The camera head of a display rover looks out through a round glass window, 32 mm across and 3 mm thick, that lies against the head's flat front face. The part to design holds this glass and makes the front look like a large lens. The datum is the window's centre. The head's top face lies 30 mm above it, and the head is 66 mm deep. The camera's hole behind the glass is 16 mm wide. Small studs on the front face leave a circle of 26 mm radius free round the lower half of the window. The part is bonded on, and a visitor may pull at it. Two a year are needed, for indoor use.

A printed PA12 piece can combine the ring that holds the glass with a grip on the head, in one part and without a tool. The ring is 46 mm across, which leaves 3 mm to the studs, and 7 mm thick.

From behind it has a seat 32.4 mm wide and 3.2 mm deep, so the glass drops in with a little play and is not squeezed. In front the opening narrows to 29 mm. That lip covers the edge of the glass by 1.5 mm all round and stays well outside the camera's 16 mm hole.

Glue on the front face alone could peel if someone pulled. A 34 mm wide neck therefore runs up to a saddle that hooks over the head's top. The saddle is 48 mm wide and reaches 40 mm back, with 0.2 mm below it for adhesive.

The part in CadQuery (millimetres):

```python
"""Lens ring. With a saddle that hooks over the head's top.

The origin is the window's centre, on the head's front face; y points up and z out of the face.
"""

import cadquery as cq

CAMERA = (175, 66, 65)
CAMERA_FLOOR = 3
LENS_Z = 38


def round_bar(d, z0, z1):
    return cq.Workplane("XY", origin=(0, 0, z0)).circle(d / 2).extrude(z1 - z0)


def block(x0, x1, y0, y1, z0, z1):
    return cq.Workplane("XY", origin=(x0, y0, z0)).box(x1 - x0, y1 - y0, z1 - z0, centered=False)


top = CAMERA_FLOOR + CAMERA[2] - LENS_Z
ring = (
    round_bar(46, 0, 7)
    .union(block(-17, 17, 10, top + 6, 0, 5))
    .union(block(-24, 24, top + 0.2, top + 6, -40, 5))
    .cut(round_bar(32.4, 0, 3.2))
    .cut(round_bar(29, 0, 7))
)

result = ring
```
